- Retains a turning plug and a rubber sleeve in the barrel of a small air valve.
- Datum: the plug's axis, at the underside of the barrel.
- Barrel: 10.6 mm outside, with an 8 mm mouth that holds the sleeve.
- The plug's tail, 5.6 mm diameter, sticks out below. From 0.16 to 1.54 mm down it is cut to two flats 4.2 mm apart, and on one side to a square ledge 1.8 mm from the axis. Below that it is full size again.
- The piece turns with the plug, 90°, and must not rub hard on the barrel.
- Air at 110 kPa on the 8 mm mouth pushes it off with 5.5 N.
- It is fitted by hand after the plug, from the side, without tools, and stays inside the barrel's outline.
- 100,000 a year, indoors, with silicone grease about.

With a full-size head below the flats, nothing can go on from the end, so the cap is a fork that slides in sideways. It is 1.3 mm thick, to fill the cut in the tail, and 10.2 mm across: wider than the 8 mm mouth, so it holds the sleeve, and inside the barrel's 10.6 mm.

The slot is 4.36 mm wide, 0.08 mm clear of each flat, so the fork turns with the plug. Its closed end is round, to fit the tail's back.

Two barbs narrow the entry to 3.36 mm. Each arm gives 0.42 mm as the tail passes, and then the barbs drop behind the ledge with 0.08 mm of play. Their faces are square, so turning the lever cannot work the fork out. The mouth flares to 4.7 mm to find the tail.

Acetal springs back after the snap and slides on the barrel. The flat fork parts at its upper face and needs no slide.

CAD program (FreeCAD, mm):

```python
"""Valve cap. A fork that snaps onto the plug's tail; it keeps the plug and the sleeve in their barrel.

Its upper face is at z = 0, 0.2 mm below the barrel's underside, and its mouth faces +y.
"""

import FreeCAD as App
import Part
from FreeCAD import Vector

BARREL_D = 10.6
PLUG_D = 5.7  # halfway up the barrel; the plug tapers to 5.6 at its tail, which leaves the round end its clearance
KEEPER_T = 1.3
TAIL_FLATS = 4.2
TAIL_LEDGE = 1.8
KEEPER_BARB = 0.5


def mirrored(half):
    """A whole outline from its right half."""
    return [*half, *[(-x, y) for x, y in half[::-1]]]


flat, radius = TAIL_FLATS / 2 + 0.08, BARREL_D / 2 - 0.2
jaw, ledge = flat - KEEPER_BARB, TAIL_LEDGE + 0.08
base = Vector(0, 0, -KEEPER_T)

disc = Part.makeCylinder(radius, KEEPER_T, base)
disc.rotate(Vector(0, 0, 0), Vector(0, 0, 1), 90)  # the seam goes where the mouth is cut

tail = Part.makeCylinder(PLUG_D / 2, KEEPER_T, base)
tail = tail.common(Part.makeBox(2 * flat, PLUG_D, KEEPER_T, Vector(-flat, -PLUG_D, -KEEPER_T)))
tail = tail.fuse(Part.makeBox(2 * flat, ledge, KEEPER_T, Vector(-flat, 0, -KEEPER_T))).removeSplitter()

# the mouth's slopes pass through (flat + 0.4, radius) and run on as far again, clear of the disc
end = (jaw + 2 * (flat + 0.4 - jaw), PLUG_D / 2 + 2 * (radius - PLUG_D / 2))
points = [Vector(x, y, -KEEPER_T) for x, y in mirrored([(jaw, 0), (jaw, PLUG_D / 2), end])]
mouth = Part.Face(Part.makePolygon(points + points[:1])).extrude(Vector(0, 0, KEEPER_T))

result = disc.cut(tail).cut(mouth).removeSplitter()
Part.show(result)
```
